A crane's levelling screw is turned by hand with a sliding cross bar, which stays in the screw for good.

What it must do:
- slide freely in a 12.2 mm hole through the screw's 27 mm head
- give 25 N m from a 250 N pull on one end, when slid fully to that side
- survive a careless 400 N pull there
- carry a bought ball knob at each end: 20 mm, DIN 319, threaded M6 to 13 mm depth, with its ball's centre 8 mm from its seat; the knobs also keep the bar in the screw

It lives outdoors and in wet mill halls. Thirty are needed a year.

The bar is 12 mm bright stock, which slides in the 12.2 mm hole without turning its own length. With 130 mm between the knobs' seats, one knob's centre stands 124.5 mm from the screw's axis when the bar is slid over. A 250 N pull then gives 31 N m.

At 400 N the bar bends with 44 N m where it leaves the screw, or about 260 MPa. The tighter spot is under the knob. Each end is turned down to an M6 stud, 11 mm long, with a 4.4 mm undercut so that the knob seats on the bar's shoulder. If the stud alone took the pull, that neck would see about 380 MPa. This is beyond S355, so the bar is 42CrMo4.

Both ends are alike, so either can go through the screw first.

The model, in CadQuery:

```python
"""Tommy bar. An M6 stud at each end takes a ball knob."""

import cadquery as cq

TOMMY_D = 12
TOMMY_L = 130
TOMMY_STUD = 11

half = [
    (TOMMY_D / 2, TOMMY_L / 2),
    (2.2, TOMMY_L / 2),
    (2.2, TOMMY_L / 2 + 2),
    (3, TOMMY_L / 2 + 2),
    (3, TOMMY_L / 2 + TOMMY_STUD),
    (0, TOMMY_L / 2 + TOMMY_STUD),
]
bar = (
    cq.Workplane("XZ")
    .polyline([*half, *[(r, -z) for r, z in reversed(half)]])
    .close()
    .revolve(360, (0, 0), (0, 1))
    .faces("<Z or >Z")
    .edges()
    .chamfer(0.7)
)

result = bar
```
